The closing mechanism of a hand-operated circuit breaker stands on a steel deck between two upright side plates, each 4.76 mm thick, and this part ties the bottom edge of one plate, 5 mm above the deck, to it. From the plate's outer face, the deck has holes for two M10 bolts 17.2 mm out and 38 mm to each side of the middle, and for a 10 mm dowel 29.2 mm out on the middle; the bolts come from below and reach 11.6 mm above the deck. When the breaker is closed on a fault, the rear bolt pulls with 9 kN and the dowel takes 6.8 kN along the plate; a damper's post stands 51.7 mm from the plate, the deck extends 76 mm forward and 64 mm backward of the middle, and 800 pieces are needed a year.

A fault tries to lift the side plate and slide it along the deck, so the foot is a flat bar, 45 × 118 × 12.7 mm, laser-cut from S235 plate and welded to the side plate with one fillet above and one below.

The thickness serves both threads and bending. It takes all 11.6 mm of the bolts' reach, so no nuts are needed on top. The rear bolt bends the bar by at most 9,000 × 17.2 = 155 N m at the plate. Spread over half the bar's length, 59 × 12.7²/6 = 1,590 mm³, that is 98 MPa; the stress is higher close to the bolt, but the yield of 235 leaves room for it.

The dowel carries the sliding force, so the bolts need not rely on friction. It bears on the foot with 6,800/(10 × 12.7) = 54 MPa. Threads and dowel hole are finished after welding, because the heat would pull them out of place.

The outer edge stays 6.7 mm from the damper's post.

CAD program (CadQuery, mm):

```python
"""Mechanism foot."""

import cadquery as cq


def span(size, middle=0):
    return (middle - size / 2, middle + size / 2)


PLATE_3 = 4.76
PLATE_8 = 12.7
SIDES = (-1, 1)
MECH_IN = 44
MECH_T = PLATE_3
MECH_OUT = MECH_IN + MECH_T
MECH_FOOT = (45, 118)
MECH_FOOT_T = PLATE_8
MECH_FOOT_Y = -296
MECH_FEET_XY = [(s * 66, y) for s in SIDES for y in span(76, MECH_FOOT_Y)]
MECH_DOWELS_XY, MECH_DOWEL = [(s * 78, MECH_FOOT_Y) for s in SIDES], (10, 20)

size = MECH_FOOT
bolt_hole = 10
dowel_hole = MECH_DOWEL[0]

top, toe = cq.Workplane("XY", origin=(-MECH_OUT, -MECH_FOOT_Y, 0)), MECH_OUT + MECH_FOOT[0]
bar = (
    top.center(toe - size[0] / 2, MECH_FOOT_Y)
    .rect(*size)
    .extrude(MECH_FOOT_T)
    .edges("|Z")
    .fillet(1)
)
bar = bar.cut(top.pushPoints(MECH_FEET_XY[2:]).circle(bolt_hole / 2).extrude(MECH_FOOT_T))
bar = bar.cut(top.pushPoints(MECH_DOWELS_XY[1:]).circle(dowel_hole / 2).extrude(MECH_FOOT_T))

result = bar
```
